- Leads nine cables and hoses, a bundle about 45 mm across, up through the hollow swing reducer of a robot, and carries the reducer's centre gear.
- Heights are from the reducer carrier's lower face, upward.
- Carrier: 108 mm bore; eight M6 threads on a 124 mm circle in its lower face. Below is a recess of 141 mm diameter and 15 deep.
- Centre gear's ball bearing: 100 x 125 x 13 mm, from 141 to 154. It already sits in the gear when this part is pushed up through it from below.
- Lip seal for a 95 mm shaft, from 164 to 176, with oil below it.
- A plastic collar snaps into the upper end, at 195.
- Gear mesh: 2.4 kN sideways at the bearing.
- Oil must not leak down through the carrier's bore.
- 1,000 a year.

The tube is an axle as well as a duct, so its foot has to resist tilting: 2.4 kN x 0.148 m = 355 N m. A flange of 138 x 8 mm takes the eight screws and fits the recess with room for their heads.

I turn it from C45, which can be hardened where the seal runs. The diameters fall from the foot upward. A 107.94 mm land centres the tube in the carrier and holds an O-ring. The shank is 106 mm, the bearing seat 100 mm and the seal track 95 mm. The bearing therefore slides over the hardened track without touching it, and sits between a shoulder and a snap ring.

The bore is 84 mm, nearly twice the bundle, so the lines can twist freely. That leaves a 5.5 mm wall under the seal. In the shank, bending is only about 5 MPa. A shallow groove near the top of the bore takes the collar's bead.

The model, in FreeCAD:

```python
"""A1 cable tube."""

import math
import FreeCAD as App
import Part
from FreeCAD import Vector

CLEARANCE = {3: 3.4, 4: 4.5, 5: 5.5, 6: 6.6, 8: 9, 10: 11, 12: 13.5, 16: 17.5, 24: 26}


def polar(radius, angle):
    return radius * math.cos(math.radians(angle)), radius * math.sin(math.radians(angle))


def ring(circle, count, start=0):
    return [polar(circle / 2, start + 360 * k / count) for k in range(count)]


CORD = 3
land = 108  # the carrier's bore
gear_top = 156  # of the centre wheel
tube_screws = (6, 20, 124)  # thread, length and circle of the eight that hold the cable tube
tube = (84, 106, 195)  # bore, shank, length
foot = (138, 8)  # the tube's flange: diameter, thickness
bearing = (100, 125, 13)
seal = (95, 120, 12)
TUBE_LAND, TUBE_PLAY, BEARING_FIT = 14, 0.06, 0.012  # the bearing's seat is k5
SNAP_THICK = 1.5
SNAP_DEEP = 0.9


def turned(profile):
    """The (r, z) profile revolved about z."""
    points = [Vector(r, 0, z) for r, z in profile]
    face = Part.Face(Part.makePolygon(points + points[:1]))
    return face.revolve(Vector(0, 0, 0), Vector(0, 0, 1), 360)


def round_bar(d, start, end, bore=0):
    bar = Part.makeCylinder(d / 2, end - start, Vector(0, 0, start))
    if bore:
        bar = bar.cut(Part.makeCylinder(bore / 2, end - start + 2, Vector(0, 0, start - 1)))
    return bar


def cord_room(d, z):
    """Root diameter, from and to, for an O-ring on a shaft of diameter d: a fifth of the cord is squeezed."""
    return d - 1.6 * CORD, z - CORD * 2 / 3, z + CORD * 2 / 3


def cord_groove(d, z):
    root, start, end = cord_room(d, z)
    return round_bar(d + 1, start, end, bore=root)


def centre_bearing_z():
    return gear_top - bearing[2] - 2


def tube_profile():
    """Outside and bore, from the flange up. The land centres the tube, its O-ring seals the carrier's bore, and the centre gear's bearing sits between a shoulder and a snap ring.
    The lip seal's hardened track at the top is thinner, and passes through the bearing untouched."""
    shoulder = centre_bearing_z()
    bore, shank, long, rim, bottom = tube[0] / 2, tube[1] / 2, tube[2], foot[0] / 2, -foot[1]
    fit, seat, track = (land - TUBE_PLAY) / 2, (bearing[0] + BEARING_FIT) / 2, seal[0] / 2
    step = shoulder + bearing[2] + 2 * SNAP_THICK
    return ([(rim - 0.5, bottom), (rim, bottom + 0.5), (rim, 0), (fit, 0), (fit, TUBE_LAND - 2), (shank, TUBE_LAND), (shank, shoulder),
             (seat, shoulder), (seat, step), (track, step + 4), (track, long - 3), (track - 1, long)],
            [(bore + 1, bottom), (bore, bottom + 1), (bore, long - 1), (bore + 1, long)])


def tube_holes():
    thick = foot[1]
    return [Part.makeCylinder(CLEARANCE[tube_screws[0]] / 2, thick + 1, Vector(x, y, -thick - 0.5))
            for x, y in ring(tube_screws[2], 8)]


def sleeve(profiles):
    outside, inside = profiles
    return turned([*outside, *inside[::-1]])


def bead_groove():
    """Diameter, from and to."""
    bore, _, long = tube
    return bore + 1.2, long - 13.5, long - 9.8


def snap_groove():
    """Root diameter, from and to."""
    bore, _, wide = bearing
    start = centre_bearing_z() + wide
    return bore - 2 * SNAP_DEEP, start, start + SNAP_THICK + 0.1


root, start, end = snap_groove()
part = sleeve(tube_profile())
for groove in (cord_groove(land, TUBE_LAND / 2), round_bar(land, start, end, bore=root), round_bar(*bead_groove())):
    part = part.cut(groove)
part = part.cut(tube_holes())

result = part
Part.show(result)
```
